A robot's turret needs a last-resort stop for its swing. The pin hangs from a 20 mm socket, 40 deep, in the roof of a slot under the turret; take that roof as datum. The slot is 24 deep, 22 wide and 66 long in the direction of swing, with the pin at its middle. An M10 screw comes in from the side 22 mm above the datum and can press on the pin.

Below, a cast iron lug on the fixed base stands in the pin's path. Its top is 30 mm under the datum, and the shelf it stands on is 45 under. The pin's axis runs at a radius of 128 mm. The drive can push it against the lug with 1000 N m, which it must survive. In a crash at full speed it has to absorb 370 J and give way before the lug sees about 24 kN. A fitter replaces it from below, by hand. We need 300 a year plus spares.

The pin is a fuse, so I want a steel that bends a long way before it breaks: S355, turned from bar and zinc plated.

At 19.9 mm it slides into the socket by hand. Over 16 mm thick, S355 yields at 345 MPa, so the pin's full plastic moment is 19.9³ / 6 × 345 MPa = 453 N m. The drive's 7.8 kN acts at most 41 mm below the roof and makes 320 N m there, so the pin holds. In a crash it folds at 453 / 0.030 = 15.1 kN and hardens to about 21 if the steel is at the grade's lowest tensile strength, 470 MPa. But S355 may have up to 630, and such a pin would put 27.6 kN on the lug, over its limit. So the bar must be hot rolled and certified at no more than 530 MPa, which keeps the force to 19.9³ / 6 × 530 MPa / 0.030 m = 23.2 kN. Taking up 370 J at a mean of some 550 N m means a bend of about 39°. At the slot's mouth the pin then reaches 32 mm to one side, and the slot 33.

It is 82 mm long: 40 in the socket and 42 below, which overlaps the lug by 12 and clears the shelf by 3. A groove of 18 mm diameter, 12 long, takes the screw's end, so the pin cannot drop out. Both ends are chamfered by 1 mm.

The model, in build123d:

```python
"""Stop pin. Z points up, and the slot's roof, the brief's datum, is at z = 190."""

import math
from build123d import *

PIN_D = 20
PIN_TIP = 148
PIN_TOP = 230
PIN_GROOVE = (18, 206, 218)


def stepped(*steps):
    """A contour from (diameter, from, to) steps; a fourth and fifth number chamfer the step's start and end toward the axis (or, if negative, away)."""
    points = []
    for d, start, end, *edges in steps:
        first, last = (*edges, 0, 0)[:2]
        way = math.copysign(1, end - start)
        points += [(d / 2 - first, start), (d / 2, start + way * abs(first))] if first else [(d / 2, start)]
        points += [(d / 2, end - way * abs(last)), (d / 2 - last, end)] if last else [(d / 2, end)]
    return points


PIN_PROFILE = [(0, PIN_TIP), (0, PIN_TOP)] + stepped((PIN_D - 0.1, PIN_TOP, PIN_GROOVE[2], 1), (PIN_GROOVE[0], *PIN_GROOVE[:0:-1]), (PIN_D - 0.1, PIN_GROOVE[1], PIN_TIP, 0, 1))
profile = PIN_PROFILE
at = Plane.XY

with BuildPart(mode=Mode.PRIVATE) as part:
    with BuildSketch(Plane.XZ):
        Polygon(*profile, align=None)
    revolve(axis=Axis.Z)

result = at * part.part
```
